When a slewing column overruns its range, one pin under it strikes a loose steel ring and drags that ring onto a buffer. Design the pin.

Dimensions run from the column's machined underside, downwards, and from the slewing axis.

- The pin's axis is vertical, 273 mm from the slewing axis.
- It is held in a ductile iron boss, 104 mm across, which may be bored up to 90 mm deep.
- The ring is 25 mm thick and lies from 50 to 75 mm below the underside.
- Fixed parts leave a free path between radii of 242 and 306 mm.
- Worst load: 202 kN sideways at the ring's mid-height, from either side, in a rare crash.
- Dry, dusty surroundings.
- Yearly need: 1,500.

The load acts 62.5 mm below the boss, so the pin is a short cantilever with 12.6 kNm at its root. Diameter is what counts, and the free path is only 64 mm wide. A 56 mm pin uses most of it and sees 730 MPa at the root; at 50 mm it would be 1,030 MPa.

Even 730 MPa is above the 650 MPa at which quenched and tempered 42CrMo4 of this size may yield, so a full crash may leave the pin bent, and it is then replaced. The bore is blind and the press fit holds with roughly 100 kN, so a plain pin would offer a puller no grip and could not be drawn out. The lower end therefore has an M24 thread, 36 mm deep: a puller's screw of class 8.8 bears twice that force, and the pin comes out downwards once the column is off its base. The drilled hole ends 29 mm below the root, so the stress there stays as it is.

It is turned from bar and blackened. The upper 76 mm is 0.05 mm oversize and pressed into the boss. A 60 mm collar, 6 mm high, bears on the underside and sets the depth. The lower end reaches 75 mm down, level with the ring's underside, so the ring is struck over its full thickness.

CAD program (OpenSCAD, mm):

```openscad
// Stop pin. The origin lies on the pin's own axis, level with the column's underside, and Z points down.

$fn = 96;

PITCH = 3;  // M24
CHAMFER = 0.5;
A1_BACK = 92;
A1_SEAT_Z = 200;
DRAG_Z = 217;
STOP_PIN_D = 56;
STOP_PIN_GRIP = 76;
STOP_PIN_END = A1_SEAT_Z + A1_BACK - DRAG_Z;
COLLAR_D = STOP_PIN_D + 4;
COLLAR_H = 6;
THREAD_D = 24;
THREAD_DEPTH = 36;
eps = 0.01;

module pin() {
    grip_r = (STOP_PIN_D + 0.05) / 2;
    collar_r = COLLAR_D / 2;
    r = STOP_PIN_D / 2;
    rotate_extrude()
        polygon([
            [0, -STOP_PIN_GRIP],
            [grip_r - CHAMFER, -STOP_PIN_GRIP],
            [grip_r, -STOP_PIN_GRIP + CHAMFER],
            [grip_r, 0],
            [collar_r - CHAMFER, 0],
            [collar_r, CHAMFER],
            [collar_r, COLLAR_H - CHAMFER],
            [collar_r - CHAMFER, COLLAR_H],
            [r, COLLAR_H],
            [r, STOP_PIN_END - CHAMFER],
            [r - CHAMFER, STOP_PIN_END],
            [0, STOP_PIN_END]
        ]);
}

// A tapped hole down from z = 0, with the hole that is drilled first.
module tapped(d, depth, pitch) {
    r = d / 2;
    pilot_r = (d - pitch) / 2;
    pilot_depth = depth + 2 * pitch;
    drill_point = pilot_r * tan(20);
    rotate_extrude()
        polygon([
            [0, eps],
            [0, -pilot_depth - drill_point],
            [pilot_r, -pilot_depth],
            [pilot_r, -depth],
            [r, -depth],
            [r, eps]
        ]);
}

difference() {
    pin();
    // puller thread in the lower end: draws a bent pin out of its blind bore
    translate([0, 0, STOP_PIN_END])
        tapped(THREAD_D, THREAD_DEPTH, PITCH);
}
```
